Two cross bearers carry an oil-filled transformer on the skid of an outdoor substation. The skid's side soles hold each bearer 16 mm above the concrete plinth. This part carries the load across that gap.

- Bearer: steel channel 160 mm high, its lower flange 65 mm wide and flat.
- Side soles: flat bars 90 × 16 mm, with 1,836 mm clear between their inner edges.
- The transformer stands on two feet, each 120 mm wide, 410 mm to either side of the bearer's middle.
- Load: take the whole station, 8,450 kg, on one bearer.
- At the outer bearer, nothing may project beyond the channel's back, where other soles begin.
- Outdoors, −25 to +40 °C, on a wet plinth.
- 600 a year, two in each station.

Without this sole the bearer would hang 16 mm clear of the plinth and carry the transformer as a beam between the side soles. A bar 16 mm thick and 1,836 mm long fills the gap exactly, so the weight goes straight down.

It is sawn from S235 flat bar, welded under the bearer and painted. The 90 × 16 mm section is the side soles' own, so one stock bar serves both. It is 25 mm wider than the bearer's flange, which leaves a ledge for the weld.

Half the station's weight on one foot is 8,450 × 9.81 / 2 = 41 kN. If it spreads at 45° through the channel, it reaches 120 + 2 × 160 = 440 mm of sole. Across the bar it spreads less, since it comes down the channel's 8 mm web, which at the outer bearer stands over the sole's edge. Through the 8 mm flange and the sole it reaches 8 + 8 + 16 = 32 mm, and the plinth feels 41,000 / (440 × 32) = 2.9 MPa. That is little for concrete. No holes are needed.

CAD program (build123d, mm):

```python
"""Bearer sole."""

from build123d import *

DEPTH = 2000
SOLE_W = 90
SOLE_T = 16
SOLE_LIP = 8


def block(x, y, z, mode=Mode.ADD):
    """A box between limits; one number is a width about zero."""
    limits = [sorted(v) if isinstance(v, (tuple, list)) else (-v / 2, v / 2) for v in (x, y, z)]
    with Locations(tuple((a + b) / 2 for a, b in limits)):
        Box(*[b - a for a, b in limits], mode=mode)


with BuildPart() as part:  # takes the transformer's weight straight to the plinth
    block(SOLE_W, DEPTH - 2 * (SOLE_W - SOLE_LIP), (0, SOLE_T))

result = part.part
```
